- Connects the earth core of a servo motor's power plug to the steel stator core.
- Datum: the earth screw's axis on the core's end face; x outward to the plug, y along the plug's row, z away from the core.
- An M3 screw with a toothed washer, 6 mm across, fixes it to the core.
- Phase blades: at y = 7.4, 10.4 and 13.4, centred at z = 2.5, tips at x = 13.3, each 0.8 mm along y and 1.2 mm along z.
- The plug takes the earth at y = 4.4, z = 0.4. Earth must make contact first, and the plug must not fit the wrong way round.
- Resin is moulded round it up to x = 7.3.
- 20,000 a year.

Everything the plug needs can lie in one plane on the core's face, so the terminal is a flat blank of 0.8 mm brass strip, pierced and tinned, with no bend.

A 6 mm eye with a 3.2 mm hole matches the washer. A 1.9 mm strap leads sideways to a blade 1.6 mm wide at y = 4.4. The blade ends at x = 14.3, 1 mm beyond the phases, so it connects first and parts last. It lies flat where the phase blades stand on edge, and 2.1 mm out of their row. A plug turned round therefore meets no slot for it.

The blade's section is 1.28 mm². Over about 17 mm of path, brass gives 0.062 × 17 / 1.28 = 0.8 milliohm. The tip has 0.3 mm chamfers to find the contact.

The part in CadQuery (millimetres):

```python
"""Earth terminal. X and y are the brief's, but z runs toward the core, whose face is at z = 0.8."""

import math

import cadquery as cq

LEAD_IN = 0.3
EARTH_SCREW_AT = (26.2, -15.9)
EARTH_WASHER = (6, 3.2, 0.4)
TERMINAL_T = 0.8
TERMINAL_PITCH = 3
TERMINAL_TOP = 39.5
EARTH_BLADE_W = 1.6
EARTH_STRAP_W = 1.9
EARTH_LEADS_BY = 1
PEDESTAL_X = 33.5
POWER_HOOD = dict(body=(16.2, 16), flange=(18.6, 24.6), screws=(14.6, 20.6), screw=2, r=3, h=11.3, axis=6, at=(PEDESTAL_X, -7, -71), slant=0)
EARTH_Y, *PHASE_Y = [POWER_HOOD["at"][1] + TERMINAL_PITCH * (k - 1.5) for k in range(4)]


def earth_terminal_outline():
    """An eye that is screwed flat on the yoke, and a blade that is longer than the phases', lies across theirs and stands out of their row."""
    eye, side, top = EARTH_WASHER[0] / 2, EARTH_Y - EARTH_SCREW_AT[1], TERMINAL_TOP + EARTH_LEADS_BY - EARTH_SCREW_AT[0]
    strap = eye - EARTH_STRAP_W
    low, high = side - EARTH_BLADE_W / 2, side + EARTH_BLADE_W / 2
    return (
        cq.Workplane("XY")
        .moveTo(eye, 0)
        .lineTo(eye, low)
        .lineTo(top - LEAD_IN, low)
        .lineTo(top, low + LEAD_IN)
        .lineTo(top, high - LEAD_IN)
        .lineTo(top - LEAD_IN, high)
        .lineTo(strap, high)
        .lineTo(strap, math.sqrt(eye**2 - strap**2))
        .threePointArc((-eye, 0), (eye, 0))
        .close()
    )


result = earth_terminal_outline().moveTo(0, 0).circle(EARTH_WASHER[1] / 2).extrude(TERMINAL_T)
```
